- One side of the cover of a bent torch neck. With its counterpart, which meets it on the neck's vertical middle plane, it keeps shielding gas in and spatter out.
- Middle line, from the rear shoulder: 58 mm straight, 30° downward on a 200 mm radius, then 20 mm straight.
- Rear: a 43.8 mm round spigot, 12 long, on a 50 mm shank.
- Front: an insulating collar, 52 wide × 34 high with 12 mm corners. Its spigot is 45.9 × 27.9 mm and 12 long.
- Inside: two live copper poles, each brazed up from two tubes before the cover goes on, within 30 × 24 mm. They must not touch the cover.
- Load: knocks of up to 32 N m on the whole neck, and heat from the arc.
- 300 a year.

The brazed poles cannot be threaded through a closed bent tube, so the cover closes round them from the sides, and this piece is one half.

Its section changes from 50 mm round at the shank to a 52 × 34 mm oval at the collar, along a 30° bend. Bent tube cannot give that, and milling would cut away most of a block. Investment casting forms it directly, in aluminium A356, which is light at the end of the arm.

The wall is 3 mm. At the rear it leaves 44 mm inside, clear of the spigot by 0.1 mm at the top, bottom and side and by up to 0.3 mm between them; at the front 46 × 28 mm, 0.05 mm clear. Both gaps take adhesive, and the 3 mm edges along the middle plane give the long joint its sealing width. Investment casting holds such widths only to about ±0.3 mm, too coarse for these gaps. So both seats, 12 mm deep, and the edges must be cast with 1 mm to spare and milled to the sizes drawn.

Inside the oval, 28 mm of height leaves 2 mm above and below the 24 mm envelope of the poles. A knock of 32 N m stresses the closed section by less than 10 MPa. The outside is painted.

The model, in build123d:

```python
"""Far neck shell: the left half, looking forward. X runs forward along the shank, Z up; the rear shoulder is at x = 154."""

import functools
import math
from build123d import *

X = Vector(1, 0, 0)
Y = Vector(0, 1, 0)
CUT = Mode.SUBTRACT


def corners(points):
    """Each corner of a polygon as the points where it is entered, passed and left. A third number rounds it (+) or chamfers it (-)."""
    out = []
    for before, here, after in zip([points[-1], *points], points, [*points[1:], points[0]]):
        p, size = Vector(*here[:2]), here[2] if len(here) > 2 else 0
        a, b = (Vector(*before[:2]) - p).normalized(), (Vector(*after[:2]) - p).normalized()
        half = math.acos(max(-1, min(1, a.dot(b)))) / 2
        if size > 0:
            run = size / math.tan(half)
            out.append((p + a * run, p + (a + b).normalized() * (size / math.sin(half) - size), p + b * run))
        else:
            out.append((p - a * size, None, p - b * size))
    return out


def outline(points, plane=Plane.XY):
    """The face inside a polygon with rounded or chamfered corners."""
    clockwise = sum(p[0] * q[1] - q[0] * p[1] for p, q in zip(points, [*points[1:], points[0]])) < 0
    turns, edges = corners(points[::-1] if clockwise else points), []
    for (enter, middle, leave), following in zip(turns, [*turns[1:], turns[0]]):
        if middle is not None:
            edges.append(Edge.make_three_point_arc(enter, middle, leave))
        elif (leave - enter).length > 1e-6:
            edges.append(Edge.make_line(enter, leave))
        if (following[0] - leave).length > 1e-6:
            edges.append(Edge.make_line(leave, following[0]))
    return plane * Face(Wire(edges))


def oblong(x0, x1, y0, y1, r=0):
    return [(x0, y0, r), (x1, y0, r), (x1, y1, r), (x0, y1, r)]


def along(point, way, x_dir=None):
    """The place at a point whose z runs that way."""
    way = Vector(way)
    return Location(Plane(point, x_dir or (Y if abs(way.X) > 0.9 else X - way * way.X), way))


SHELL_Z = 154
SPIGOT_END = 166
NECK_BEND, NECK_BEND_AT, NECK_BEND_R, NECK_WALL, NOZZLE_AT = 30, 212, 200, 3, 367
NECK_STRAIGHT = NECK_BEND_AT + NECK_BEND_R * math.radians(NECK_BEND)
OVAL = (52, 34, 12)
COLLAR_L = 30
NECK_ROWS = [(SPIGOT_END + 2, 50, 50, 24.5), (190, 49, 46, 20), (NECK_BEND_AT, 49, 41, 16.5), (247, 50.5, 36, 13), (282, *OVAL), (NECK_STRAIGHT, *OVAL)]


def neck_at(s, y=0, z=0):
    """The place on the neck with z forward and y upward."""
    angle = math.degrees((min(max(s, NECK_BEND_AT), NECK_STRAIGHT) - NECK_BEND_AT) / NECK_BEND_R)
    beyond = min(s - NECK_BEND_AT, 0) + max(s - NECK_STRAIGHT, 0)
    return Pos(NECK_BEND_AT, 0, -NECK_BEND_R) * Rot(0, angle, 0) * along((beyond, y, NECK_BEND_R + z), X)


def oval(width, height, corner, less=0):
    return oblong(less - width / 2, width / 2 - less, less - height / 2, height / 2 - less, corner - less)


@functools.cache
def neck_skin(less, beyond=0):
    sections = [neck_at(s) * outline(oval(*sizes, less)) for s, *sizes in NECK_ROWS]
    with BuildPart() as skin:
        loft(sections)
        extrude(sections[0], NECK_ROWS[0][0] - SHELL_Z + beyond, dir=-X)
        extrude(sections[-1], NOZZLE_AT - COLLAR_L - NECK_STRAIGHT + beyond, dir=X.rotate(Axis.Y, NECK_BEND))
    return skin.part


keep = Keep.BOTTOM

with BuildPart() as shell:
    add(neck_skin(0))
    add(neck_skin(NECK_WALL, 5), mode=CUT)
    split(bisect_by=Plane.XZ, keep=keep)

result = shell.part
```
